An earth lead must be connected to the inside of a painted 3 mm sheet-steel wall, once on a machine cabinet's floor and once on its door, so 120 a year. The lead ends in a ring lug 12 mm across and 2 mm thick, held by an M5 × 10 screw. The joint has to stay good for years, through vibration and repeated undoing. Outside the wall there is gritty spray, which must find no way in.

Three millimetres of sheet holds fewer than four M5 threads, and a hole through it would let water in. A boss welded to the inside solves both.

It is a slice of 16 mm round bar in S235, which welds readily to the wall. The 16 mm face is wider than the 12 mm ring of the lug, so the ring lies wholly on metal, and that face is left bare of paint for contact.

The length is also 16 mm. The M5 thread is 10 mm deep, and the screw uses 8 mm of it after the lug. The drill cuts its full width down to 12.4 mm and its point goes 1.3 mm deeper, so 2.3 mm of steel closes the bottom and the wall stays whole. Sawing, drilling and tapping are all it needs.

The part in OpenSCAD (millimetres):

```openscad
// Earth boss.

$fn = 96;

PITCH = 0.8;  // M5
EARTH_BOSS = 16;
THREAD = 5;
THREAD_DEPTH = 10;
eps = 0.01;

// A hole down from z = 0.
module hole(d, depth) {
    translate([0, 0, -depth])
        cylinder(d = d, h = depth + eps);
}

module blind_thread(d, depth, pitch) {
    hole(d, depth);
    hole(d - pitch, depth + 3 * pitch);
}

difference() {
    cylinder(d = EARTH_BOSS, h = EARTH_BOSS);
    translate([0, 0, EARTH_BOSS])
        blind_thread(THREAD, THREAD_DEPTH, PITCH);
}
```
